The mast of a disinfection robot needs its upright. Heights count from the floor of the socket it stands in. That socket is 46.2 mm in bore, and a clamp grips from 11 to 49 mm. A lamp cage is fixed by M5 set screws in collars of 46.7 bore, at heights 55 and 650. A nozzle head with a 46.8 bore sits on the top end, from 676 up to its shoulder at 721.

A plastic fog pipe, 40 mm outside, runs up the inside and must slide freely when it is lifted for cleaning. The worst load is somebody pushing with 120 N at a height of 636; the cage and head add about 3 kg. UV-C light and disinfectant fog surround it. One per robot, 100 robots a year.

Sockets outside and a sliding pipe inside leave a ring between 40 and 46 mm. Drawn tube of 46 × 2 fits it: the 42 mm bore gives the pipe 1 mm all round. The length is 721 mm, from the socket's floor to the head's shoulder.

The push bends the tube most at the top of the clamp: 120 N × 587 mm = 70 Nm. With a section modulus of 2,915 mm³ that is 24 MPa, far below what 6063-T6 bears. At the height of the push it gives by about 1.7 mm, so the lamps don't sway noticeably.

Aluminium is indifferent to UV-C, which would make most plastics brittle. The tube is sawn to length and painted against the fog. The end in the clamp is masked and stays bare, because paint would creep under the jaws and let the mast work loose, and the 46.2 bore leaves little room for it.

CAD program (CadQuery, mm):

```python
"""Pole."""

import cadquery as cq

BOX_Z = (372, 660)
POLE_D = 46
POLE_WALL = 2
FOOT_STEP = 4
HUB_Z = 1340
HUB_POLE = 45

POLE_Z = (BOX_Z[1] + FOOT_STEP, HUB_Z + HUB_POLE)


def make_pole():
    return (
        cq.Workplane("XY")
        .circle(POLE_D / 2)
        .circle(POLE_D / 2 - POLE_WALL)
        .extrude(POLE_Z[1] - POLE_Z[0])
    )


result = make_pole()
```
